A 180 W motor drives the table's feed box at 1,350 rpm, in both directions, through a 20.5:1 worm drive. You design the worm. Measure from the motor's flange face into the box.

- Motor: shaft 11 mm with a 4 mm key, ending at 23 mm; spigot ending at 3 mm.
- Lip seal for a 22 mm shaft, from 4 to 11 mm. The motor must come off with the worm on it, through this seal.
- Bronze wheel: 41 teeth, module 1.25, right-hand, 12 mm wide. Its middle is at 60 mm, and its axis is 34.625 mm from the worm's.

Nothing supports the far end. At the hardest feed the wheel takes 12 N m, so the worm is pushed along its axis with 12 / 0.0256 = 470 N, either way. Splashed ISO 68 oil reaches it. Yearly need: 200.

A ratio of 20.5 on 41 teeth means two starts, and the centre distance leaves an 18 mm pitch diameter. I turn the worm from tempered 42CrMo4 bar and cut both starts on the lathe.

The thread is 26 mm long, which covers the 22.6 mm over which the wheel's teeth reach into it. It is 20.5 mm across, so it passes the 22 mm seal when the motor is withdrawn. Behind it a 14 mm neck lies below the thread's root, and the tool runs out there. The neck is also the weakest section: (171 N × 31 mm + 470 N × 9 mm) / 269 mm³ = 35 MPa, plus a few from the turning force.

The 22 mm end runs in the seal and holds a blind keyed socket. It stops 0.5 mm short of the motor's spigot. Its inner end, 29 mm from the flange, has to open the seal's lip when the motor goes in, and the free lip is about 1 mm smaller than the shaft. A square edge would catch the lip and cut it, so this end begins with a smooth taper, from 19 up to 22 mm across over 4 mm of length. The socket is 0.03 mm under the 11 mm shaft, because the thrust reverses and a key holds nothing endwise. Over 19.5 mm, even 20 MPa of grip holds π × 11 × 19.5 × 20 × 0.1 = 1.3 kN.

The model, in build123d:

```python
"""Feed worm. z = 0 is the middle of the wheel; the motor's flange face lies at z = 60, and z points out of the box."""

from math import pi, radians, tan
from build123d import *

X, Y, Z = Vector(1, 0, 0), Vector(0, 1, 0), Vector(0, 0, 1)
ADD = Mode.ADD
CUT = Mode.SUBTRACT
PRESSURE_ANGLE, BACKLASH = 20, 0.1  # backlash of a pair, in modules
KEYS = {11: (4, 4, 2.5), 12: (4, 4, 2.5), 17: (5, 5, 3), 20: (6, 6, 3.5), 24: (8, 7, 4), 25: (8, 7, 4), 28: (8, 7, 4), 35: (10, 8, 5), 40: (12, 6, 4)}  # DIN 6885 by shaft, the last of low form: width, height, depth
MOTORS = {63: (140, 115, 8, 95, 3, 11, 23, 122, 190, 104), 90: (140, 115, 8, 95, 3, 24, 50, 174, 283, 134), 100: (160, 130, 8, 110, 3.5, 28, 60, 196, 326, 159)}
SPARK_CORNERS = {63: 0.6, 100: 1.5}  # radius in the blind keyways that take their shafts
FEED_YS = (-122, 60)
FEED_WORM = (1.25, 41, 12, 2, 18)
WORM_GRIP = 0.03
WORM_LENGTHS = {"feed": 26, "tilt": 40, "fine": 30}
WORM_NECK = 31
WORM_SOCKET = 35


def at(point=(0, 0, 0), way=Z, turn=0):
    """A place whose z points along way, turned about it."""
    way = Vector(way).normalized()
    side = Y if abs(way.X) > 0.99 else X
    return Plane(Vector(point), x_dir=side - way * side.dot(way), z_dir=way).location * Rot(0, 0, turn)


def outline(points, r=0):
    with BuildSketch() as sketch:
        Polygon(*points, align=None)
        if r:
            fillet(sketch.vertices(), r)
    return sketch.sketch


def oblong(us, vs):
    return [(us[0], vs[0]), (us[1], vs[0]), (us[1], vs[1]), (us[0], vs[1])]


def prism(place, points, length, r=0, mode=ADD):
    """An outline, extruded along the place's z."""
    extrude(place * outline(points, r), length, dir=Plane(place).z_dir, mode=mode)


def rod(point, way, d, length, mode=ADD):
    with Locations(at(point, way) * Pos(0, 0, length / 2)):
        Cylinder(d / 2, length, mode=mode)


def turned(profile, place=Location(), mode=ADD):
    """An outline of (radius, z), revolved about the place's z."""
    revolve(place * (Plane.XZ * outline(profile)), Axis(place.position, Plane(place).z_dir), mode=mode)


def stepped(start, *steps, bore=0, lead=0.5, place=Location(), mode=ADD):
    """Diameters, each up to its z, with a chamfer at both ends."""
    ends = [start, *(z for _, z in steps)]
    points = list(dict.fromkeys(p for (d, z), low in zip(steps, ends) for p in ((d / 2, low), (d / 2, z))))
    if lead:
        (r0, z0), (r1, z1) = points[0], points[-1]
        points = [(r0 - lead, z0), (r0, z0 + lead), *points[1:-1], (r1, z1 - lead), (r1 - lead, z1)]
    turned([(bore / 2, start), *points, (bore / 2, ends[-1])], place, mode)


def keyway_outline(d, play=0, r=0):
    width, height, depth = KEYS[d]
    return oblong((0, d / 2 + height - depth + max(0.3, r)), (-(width + play) / 2, (width + play) / 2))


def keyed_bore(d, z0, z1, turn=0, play=0, bore=None, r=0):
    rod(Z * z0, Z, bore or d, z1 - z0, CUT)
    prism(at(Z * z0, Z, turn), keyway_outline(d, play, r), z1 - z0, r, CUT)


def half_gap(m, h):
    """Half the gap of a rack or a worm, this far above the pitch line."""
    return m * (pi / 4 + BACKLASH / 4) + h * tan(radians(PRESSURE_ANGLE))


def worm_thread(m, d, length, starts=1):
    """Cuts a right-hand worm of pitch diameter d about z = 0, where a groove lies on +x."""
    lead = pi * m * starts
    section = Plane.XZ * outline([(d / 2 + h, s * half_gap(m, h)) for h, s in ((-1.25 * m, -1), (1.2 * m, -1), (1.2 * m, 1), (-1.25 * m, 1))])
    groove = Solid.sweep(section.face(), Wire([Edge.make_helix(lead, lead, d / 2)]), is_frenet=True)
    count = int(length / 2 / (pi * m)) + 2
    for k in range(-count - starts + 1, count):
        add(Pos(0, 0, k * pi * m) * groove, mode=CUT, clean=False)


FEED_RECESS = MOTORS[63][4] + 0.5


def worm_blank(name, sizes):
    m, _, _, starts, d = sizes
    stepped(-WORM_LENGTHS[name] / 2, (d + 2 * m, WORM_LENGTHS[name] / 2), lead=0)
    worm_thread(m, d, WORM_LENGTHS[name], starts)


with BuildPart() as worm:  # its socket takes the motor's shaft and runs in a lip seal, through which the worm comes out with the motor
    worm_blank("feed", FEED_WORM)
    stepped(12, (14, WORM_NECK), (22, FEED_YS[1] - FEED_RECESS))
    turned([(9.5, WORM_NECK), (12.5, WORM_NECK), (12.5, WORM_NECK + 8)], mode=CUT)  # a smooth taper opens the seal's lip: from 19 to 22 across over 4 mm, where the cutter leaves the metal
    keyed_bore(MOTORS[63][5], WORM_SOCKET, FEED_YS[1], bore=MOTORS[63][5] - WORM_GRIP, r=SPARK_CORNERS[63])

result = worm.part
```
